The housing of a workshop vacuum lifter holds 230 V gear and must keep roof drips and dust out. This piece closes its rear half and comes off for service.

Heights are from the base plate. Two side plates stand 353 mm apart inside; their edges rise 140 mm behind the middle plane to 331 mm, then slope at 50° to a flat top at 400 mm. A frame inside them carries 3 mm foam tape, to be squeezed to 2 mm; its rear face lies 132.1 mm from the middle plane and its top at 392.1 mm. It has M5 threads 160.5 mm either side of centre: at heights 86 and 145 mm, and on top 35 mm from the middle plane.

A lifting plate, 252 x 15.9 mm, rises through the roof on the middle plane, where a matching front cover meets this one. The pump deck's underside is at 46 mm. The piece needs an M5 earth connection. 200 a year.

Back, slope and roof are one sheet, since any joint between them would be one more place for drips. It is 1.9 mm DC01, laser-cut flat and bent twice with a 2.5 mm radius, which needs no tool of its own at 200 a year.

The sheet is 351 mm wide, 1 mm clear of each side plate, and lies 4 mm inside their edges, so the heavy plates take the knocks. Its lower edge is at 32 mm, 14 mm below the deck, so it covers the deck's rear edge.

At the middle plane it stops 0.5 mm short, which leaves 1 mm to the front cover. A notch goes round the lifting plate with 1 mm of play. These gaps lie over the taped frame, which does the sealing.

Six 6.2 mm holes for the M5 screws allow for the welded frame's tolerance. A 5 mm hole takes a pressed-in earth stud.

CAD program (CadQuery, mm):

```python
"""Rear cover, drawn with its back toward -Y. Z counts from the floor: the base plate's top, where the brief's heights start, is at z = 366."""

from math import radians, tan
import cadquery as cq

INSIDE = 176.5
SIDE_Y = 140
SIDE_KNEE = 697
SIDE_TOP = 766
SLOPE = 50
EYE_T = 15.88
EYE_FOOT = 126
COVER_T, COVER_R, COVER_IN, COVER_GAP, COVER_BOTTOM, COVER_HOLE = 1.9, 2.5, 4, 1, 398, 6.2
ROOF, FACE = SIDE_TOP - COVER_IN, SIDE_Y - COVER_IN
KNEE = SIDE_KNEE - 2
COVER_W = 2 * (INSIDE - COVER_GAP)
SCREW_X, ROOF_SCREW_Y, FACE_SCREW_Z, LOW_SCREW_Z, EARTH_X = INSIDE - 16, 35, 511, 452, -65


def roof_line(inset, bottom):
    """(y, z) corners up the back and its slope, so far under the cover's outside."""
    face, roof, knee = inset - FACE, ROOF - inset, KNEE - (inset - COVER_T / 2) * tan(radians(90 - SLOPE) / 2)
    return [(face, bottom), (face, knee), (face + (roof - knee) / tan(radians(SLOPE)), roof)]


OUTER_LINE = [*roof_line(0, COVER_BOTTOM), (-COVER_GAP / 2, ROOF)]
INNER_LINE = [*roof_line(COVER_T, COVER_BOTTOM), (-COVER_GAP / 2, ROOF - COVER_T)]
COVER_NOTCH = (2 * (EYE_FOOT + COVER_GAP), EYE_T + 2 * COVER_GAP)
FACE_SCREWS = [(s * SCREW_X, z) for z in (FACE_SCREW_Z, LOW_SCREW_Z) for s in (-1, 1)]

cover = cq.Workplane("YZ").polyline(OUTER_LINE + INNER_LINE[::-1]).close().extrude(COVER_W / 2, both=True)

# the bends, round on both sides of the sheet
for line, radius in ((OUTER_LINE, COVER_R + COVER_T), (INNER_LINE, COVER_R)):
    for y, z in line[1:3]:
        cover = cover.edges(cq.selectors.NearestToPointSelector((0, y, z))).fillet(radius)

cover = cover.cut(cq.Workplane(origin=(0, 0, ROOF)).box(*COVER_NOTCH, 3 * COVER_T))

cover = (
    cover.copyWorkplane(cq.Workplane("XZ", origin=(0, -FACE, 0)))
    .pushPoints(FACE_SCREWS)
    .hole(COVER_HOLE, COVER_T + 0.5)
    .pushPoints([(EARTH_X, FACE_SCREW_Z)])
    .hole(5, COVER_T + 0.5)
    .copyWorkplane(cq.Workplane("XY", origin=(0, 0, ROOF)))
    .pushPoints([(s * SCREW_X, -ROOF_SCREW_Y) for s in (-1, 1)])
    .hole(COVER_HOLE, COVER_T + 0.5)
)

result = cover
```
